This arm of a fast picking robot swings on a gearbox flange and drives two rods. Datum: shoulder axis and the arm's middle plane; x toward the elbow, y up with the arm level.

- Gearbox flange: face 7 mm behind the middle plane, 40 mm pilot. On a 31.5 mm circle, every 45° from 22.5°, are seven M5 threads and, at 337.5°, a 5 mm reamed hole. No pressing force may reach its bearings.
- Elbow: two M6 ball studs at x = 135, seated on faces 44 mm apart.
- 70 N·m at the flange; 420 N on each ball, 38 mm from the middle plane, and up to 1.5 kN in a crash into the stops.
- Fixed wall 23 mm behind the middle plane, with the gearbox's 64 mm round housing standing 11 mm out of it. Stops there, 12 mm high, are met by a face at y = 12, x 33.5 to 49.5, and one along the 40° radius, 34 to 50 mm out: up to 7.5 kN.
- A 4 mm gauge pin at (37, 19).
- Swung up, the arm's top edge enters a 24 mm slot, centred on the middle plane, between x = 50 and 75.
- Low inertia; 360 a year.

Low inertia and alternating load call for 7075 aluminium, milled from plate and pocketed.

The arm is 20 mm thick, 2 mm clear of the slot on each side. Two windows leave a 4 mm top chord, a 5.5 mm lower chord and a 9.5 mm slanting rib. The lower chord carries most of the rods' side load, so it meets the rib with R8.

The hub keeps an 11 mm web between a 3 mm pilot bore and a 6 mm recess for the screw heads. Seven M5 screws grip by friction: 7 × 7 kN × 0.15 × 15.75 mm = 116 N·m, against 70. A dowel only clocks the arm. It is pressed into the hub on the bench and slides into the gearbox.

A 25 mm barrel with 15 mm bosses carries the studs. A wedge-shaped lug, 12 mm high on the back, meets both stops and clears the wall by 1 mm.

CAD program (OpenSCAD, mm):

```openscad
// Upper arm.

$fn = 96;
eps = 0.01;

ARM_L = 135;  // shoulder to ball line
ARM_OFFSET = 16;  // the arm's middle plane from the robot's centre plane
PITCH_M6 = 1;
CLEAR_M5 = 5.5;
LEAD_IN = 0.4;
SMALL_LEAD_IN = 0.25;
LUG_FOOT = [41.5, 12];
LUG_R = 42;
LUG_ANGLE = 40;
LUG_ROOT = 0.8;
STOP_W = 16;
STOP_H = 12;
STOP_CORNER = 2;
ZERO_HOLE = [37, 19];
ZERO_PIN = 4;
REDUCER_Y = 23;  // the gearbox flange's face, from the robot's centre plane too
OUTPUT_PILOT = 40;
OUTPUT_PCD = 31.5;  // bolt circle of ISO 9409-1-31.5
OUTPUT_PIN = 5;
OUTPUT_HOLES = [for (k = [0:7]) 22.5 + 45 * k];  // the last is the dowel's
ARM_T = 20;
HUB_R = 35;
CREST_X = 80;
HEEL = [22, -35];
HEEL_R = 40;
BELLY = [76, -18.5];
CHORD = 4;
BOSS_R = 31;
ELBOW_WEB_R = 25;
ARM_FILLET = 3.5;
LOWER_CHORD = 5.5;  // the lower chord carries most of the rods' side load, and is blended into the rib
CHORD_ROOT_R = 8;
RIB_X = 50;
RIB_LEAN = 12;
RIB_T = 9.5;
SMALL_WINDOW_TOP = 9;
RECESS_D = 48;
RECESS_DEPTH = 6;
PILOT_DEPTH = ARM_OFFSET + ARM_T / 2 - REDUCER_Y;
PIN_D = OUTPUT_PIN - 0.01;
PIN_DEPTH = 7.5;
BARREL_D = 25;
BARREL_L = 44;
BARREL_ROUND = 2;
STUD_BOSS_D = 15;
STUD_BOSS_H = 4;
STUD_DEPTH = 13;
PRESS = 0.02;  // off the hole of a dowel that is pressed in

function polar(radius, angle) = radius * [cos(angle), sin(angle)];

function arc(centre, r, from, to, n = 64) =
    [for (i = [0:n]) centre + polar(r, from + (to - from) * i / n)];

// Centre of the circle through three points
function circle_centre(a, b, c) =
    let (u = b - a, v = c - b, p = u * (a + b) / 2, q = v * (b + c) / 2, d = cross(u, v))
    [(p * v[1] - q * u[1]) / d, (q * u[0] - p * v[0]) / d];

// A hole down from the origin
module bore(d, depth, lead_in = 0) {
    translate([0, 0, -depth])
        cylinder(d = d, h = depth + eps);
    if (lead_in > 0)
        translate([0, 0, -lead_in])
            cylinder(r1 = d / 2, r2 = d / 2 + lead_in + eps, h = lead_in + eps);
}

function core_depth(depth, pitch) = depth + 2 * pitch;

// A tapped hole down from the origin, with its core hole running on
module tapped(d, depth, pitch) {
    bore(d, depth);
    bore(d - pitch, core_depth(depth, pitch));
}

CREST_R = (pow(ARM_L - CREST_X, 2) + pow(HUB_R, 2) - pow(BARREL_D, 2) / 4) / (2 * HUB_R - BARREL_D);  // the top chord runs tangent into the barrel
OUTPUT_POINTS = [for (angle = OUTPUT_HOLES) polar(OUTPUT_PCD / 2, angle)];

CHIN = [ARM_L, -BARREL_D / 2];
BELLY_C = circle_centre(HEEL, BELLY, CHIN);
BELLY_R = norm(CHIN - BELLY_C);

// The outline ends on the barrel's axis; the barrel makes the nose
module arm_outline() {
    lean = atan2(CREST_R - HUB_R, ARM_L - CREST_X);
    heel_y = HEEL[1] + HEEL_R;
    heel_x = BELLY_C[0] - sqrt(pow(BELLY_R + HEEL_R, 2) - pow(heel_y - BELLY_C[1], 2));
    heel_angle = atan2(heel_y - BELLY_C[1], heel_x - BELLY_C[0]);
    chin_angle = atan2(CHIN[1] - BELLY_C[1], CHIN[0] - BELLY_C[0]);
    polygon(concat(
        arc([0, 0], HUB_R, 90, 270),
        arc([heel_x, heel_y], HEEL_R, 270, heel_angle + 180),
        arc(BELLY_C, BELLY_R, heel_angle, chin_angle),
        [[ARM_L, 0]],
        arc([CREST_X, HUB_R - CREST_R], CREST_R, lean, 90)
    ));
}

// Between the hub's boss and the rib
module small_window() {
    difference() {
        intersection() {
            offset(delta = -CHORD) arm_outline();
            translate([0, LOWER_CHORD - CHORD]) offset(delta = -CHORD) arm_outline();
            translate([0, -HUB_R]) square([RIB_X, HUB_R + SMALL_WINDOW_TOP]);
        }
        translate([RIB_X, 0]) rotate(RIB_LEAN) square([RIB_T, 4 * HUB_R], center = true);
        circle(BOSS_R);
    }
}

// Between the rib and the elbow
module large_window() {
    difference() {
        intersection() {
            offset(delta = -CHORD) arm_outline();
            offset(r = CHORD_ROOT_R) offset(delta = -CHORD_ROOT_R)
                difference() {
                    translate([RIB_X, 0]) rotate(RIB_LEAN)
                        translate([RIB_T / 2, -2 * HUB_R]) square([100, 4 * HUB_R]);
                    translate(BELLY_C + [0, LOWER_CHORD - CHORD])
                        circle(BELLY_R + CHORD, $fn = 720);
                }
        }
        translate([ARM_L, 0]) circle(ELBOW_WEB_R);
    }
}

module arm_windows() {
    offset(r = ARM_FILLET) offset(delta = -ARM_FILLET) {
        small_window();
        large_window();
    }
}

module lug_outline(grow = 0) {
    half = STOP_W / 2;
    offset(r = STOP_CORNER + grow) offset(delta = -STOP_CORNER)
        polygon([
            LUG_FOOT - [half, 0],
            LUG_FOOT + [half, 0],
            polar(LUG_R + half, LUG_ANGLE),
            polar(LUG_R - half, LUG_ANGLE)
        ]);
}

// The lug hangs down from z = 0, with a fillet round its root
module lug() {
    steps = 10;
    sections = concat(
        [for (i = [0:steps]) let (a = 90 * i / steps) LUG_ROOT * [1 - sin(a), 1 - cos(a)]],
        [[0, STOP_H]]
    );  // growth of the outline, depth
    for (i = [0:steps])
        hull()
            for (s = [sections[i], sections[i + 1]])
                translate([0, 0, -s[1]])
                    linear_extrude(eps) lug_outline(s[0]);
}

module barrel() {
    length = BARREL_L - 2 * STUD_BOSS_H;
    rotate_extrude()
        intersection() {
            offset(r = BARREL_ROUND) offset(delta = -BARREL_ROUND)
                square([BARREL_D, length], center = true);
            translate([0, -length]) square([BARREL_D, 2 * length]);
        }
    cylinder(d = STUD_BOSS_D, h = BARREL_L, center = true);
}

difference() {
    union() {
        translate([ARM_L, 0, 0]) barrel();
        linear_extrude(ARM_T, center = true)
            difference() {
                arm_outline();
                arm_windows();
            }
        translate([0, 0, -ARM_T / 2]) lug();
    }

    translate([0, 0, ARM_T / 2]) {
        bore(RECESS_D, RECESS_DEPTH);
        for (k = [0:6])
            translate(OUTPUT_POINTS[k]) bore(CLEAR_M5, ARM_T);
        translate(ZERO_HOLE) bore(ZERO_PIN, ARM_T + STOP_H + eps, SMALL_LEAD_IN);
    }

    translate([0, 0, -ARM_T / 2]) rotate([180, 0, 0])
        bore(OUTPUT_PILOT, PILOT_DEPTH, LEAD_IN);

    translate([OUTPUT_POINTS[7][0], OUTPUT_POINTS[7][1], PILOT_DEPTH - ARM_T / 2]) rotate([180, 0, 0]) {
        bore(PIN_D - PRESS, PIN_DEPTH, LEAD_IN);
        bore(OUTPUT_PIN - 0.2, PIN_DEPTH + 1);
    }

    for (turn = [0, 180])
        translate([ARM_L, 0, 0]) rotate([turn, 0, 0])
            translate([0, 0, BARREL_L / 2]) tapped(6, STUD_DEPTH, PITCH_M6);
}
```
